- Holds a sealed electronics box level in a hull, takes its heat, and backs up the bolts of the stern gear.
- Datum: the hull's inside floor, at the line where it starts to rise aft at 10 degrees; y forward, x to starboard.
- The box stands 41.7 mm above the floor. Two M5 shoulder screws hold it at (±60, −188) and an M5 thumb screw at (0, 40).
- A fuse needs M4 threads at x = 110, y = −35 and 41.
- On the slope, 304 mm aft, a hand hole of 100 × 84 mm must stay open. Six M6 bolts, with their nuts outside the hull, surround it at x = ±66, at its middle and 50 mm either way.
- The bolts share 640 N along the hull.
- A battery tray begins at y = 68.
- Bilge water must pass underneath. Damp, salty air.
- 60 a year.

One bent sheet does both jobs. Its level top carries the box, and its tail turns up by 10 degrees to lie on the rising floor. There it frames the hand hole and spreads the bolts' 640 N over the bonded area.

The bolts are clinched into 6 mm holes in the tail, so their nuts can be undone from outside. I use aluminium 5 mm thick, which gives the M4 and M5 screws a full thread and takes heat from the box.

Two feet fold down at the front edge and are bonded to the floor. The 50 mm gap between them passes bilge water. The top is 160 mm wide, with a wing to x = 124 only where the fuse needs it.

The outline is laser-cut. The threads are drilled and tapped in a jig.

The part in build123d (millimetres):

```python
"""Shelf. Its tail frames the hand hole and holds the stern gear's bolts; its two feet are bonded to the hull's floor. The brief's datum lies at y = -15, z = 275.3 here."""

from math import cos, radians, tan
from build123d import *

SIDES = (-1, 1)  # x runs across to starboard, y forward, z up
TUB_WALL = 5.3
KEEL_Z = 270
RUN_Y = -15
RUN_SLOPE = 10
RUN = Pos(0, RUN_Y, KEEL_Z) * Rot(-RUN_SLOPE, 0, 0)
HAND_HOLE_Y, HAND_HOLE = -304, (100, 84, 12)  # its middle, along the slope; its width, length and corner radius
STERN_BOLTS = [(s * 66, HAND_HOLE_Y + y) for s in SIDES for y in (-50, 0, 50)]  # clinched in the shelf, so that the nuts come off from outside
SHELF_T, SHELF_R, SHELF_Z, SHELF_FORE, SHELF_AFT, SHELF_HALF = 5, 6, 317, 46, -364, 80  # its top is level, just over the battery's tray
SHELF_WING, SHELF_FOOT, LIMBER_W = (124, -62), (-80, 100), 50  # the wing carries the fuse; bilge water passes between the feet
GUIDE_X = 60
LOCK_Y = 25
BOX_Y = -103
BOX_LUG = (78, 100)
FUSE_AT, FUSE_SCREW = (110, -12), 38


def hand_hole():
    """Through the run and the shelf's tail"""
    with BuildSketch() as opening:
        with Locations((0, HAND_HOLE_Y)):
            RectangleRounded(*HAND_HOLE)
    return opening.sketch


TRAY_Z = KEEL_Z + TUB_WALL


def flange(width, height, thick, radius):
    """Bent up at x = 0 from a floor on z = 0."""
    with BuildPart() as bent:
        with BuildSketch(Plane.XZ):
            with Locations((0, radius + thick)):
                Circle(radius + thick)
                Circle(radius, mode=Mode.SUBTRACT)
                Rectangle(radius + thick, radius + thick, align=(Align.MIN, Align.MAX), mode=Mode.INTERSECT)
            with Locations((radius, radius + thick)):
                Rectangle(thick, height - radius - thick, align=(Align.MIN, Align.MIN))
        extrude(amount=width / 2, both=True)
    return bent.part


def bent_strip(width, thick, radius, angle, length):
    """Leaves x = 0 along x with its underside on z = 0, bends up by angle, and runs on for length."""
    with BuildPart() as strip:
        with BuildSketch(Plane.YZ):
            Rectangle(width, thick, align=(Align.CENTER, Align.MIN))
        revolve(axis=Axis((0, 0, thick + radius), (0, -1, 0)), revolution_arc=angle)
        with Locations(Pos(0, 0, thick + radius) * Rot(0, -angle, 0) * Pos(0, 0, -thick - radius)):
            Box(length, width, thick, align=(Align.MIN, Align.CENTER, Align.MIN))
    return strip.part


SHELF_SLOPE = radians(RUN_SLOPE)
SHELF_KNEE = RUN_Y - (SHELF_Z - SHELF_T - KEEL_Z - TUB_WALL / cos(SHELF_SLOPE)) / tan(SHELF_SLOPE)  # where its underside meets the run
SHELF_FLAT = (SHELF_KNEE + (SHELF_R + SHELF_T) * tan(SHELF_SLOPE / 2), SHELF_FORE - SHELF_R - SHELF_T)  # between the bends
SHELF_TAIL = (RUN.inverse() * Pos(0, SHELF_KNEE, SHELF_Z - SHELF_T)).position.Y - (SHELF_R + SHELF_T) * tan(SHELF_SLOPE / 2)  # on the run, where the bend ends
SHELF_FEET = [(SHELF_FOOT[0], -LIMBER_W / 2), (LIMBER_W / 2, SHELF_FOOT[1])]
GUIDES = [(s * GUIDE_X, BOX_Y - BOX_LUG[1]) for s in SIDES]
FUSE_TAPS = [(FUSE_AT[0], FUSE_AT[1] + s * FUSE_SCREW) for s in SIDES]
STUD_HOLE = 6  # for a self-clinching M6 bolt
SHELF_TAPS = {4: FUSE_TAPS, 5: GUIDES + [(0, LOCK_Y)]}


def shelf_top():
    (aft, fore), (wing, root) = SHELF_FLAT, SHELF_WING
    with BuildSketch() as top:
        Polygon((-SHELF_HALF, aft), (SHELF_HALF, aft), (SHELF_HALF, root - 40), (wing, root), (wing, fore), (-SHELF_HALF, fore), align=None)
    return top.sketch


with BuildPart() as shelf:
    with BuildSketch(Plane.XY.offset(SHELF_Z)):
        add(shelf_top())
        for d, places in SHELF_TAPS.items():
            with Locations(places):
                Circle(d / 2, mode=Mode.SUBTRACT)
    extrude(amount=-SHELF_T)
    with Locations(Pos(0, SHELF_FLAT[0], SHELF_Z - SHELF_T) * Rot(0, 0, -90)):
        add(bent_strip(2 * SHELF_HALF, SHELF_T, SHELF_R, RUN_SLOPE, SHELF_TAIL - SHELF_AFT))
    for left, right in SHELF_FEET:
        with Locations(Plane(((left + right) / 2, SHELF_FLAT[1], SHELF_Z), x_dir=(0, 1, 0), z_dir=(0, 0, -1))):
            add(flange(right - left, SHELF_Z - TRAY_Z, SHELF_T, SHELF_R))
    with BuildSketch(Plane(RUN).offset(TUB_WALL)):
        add(hand_hole())
        with Locations(STERN_BOLTS):
            Circle(STUD_HOLE / 2)
    extrude(amount=2 * SHELF_T, both=True, mode=Mode.SUBTRACT)

result = shelf.part
```
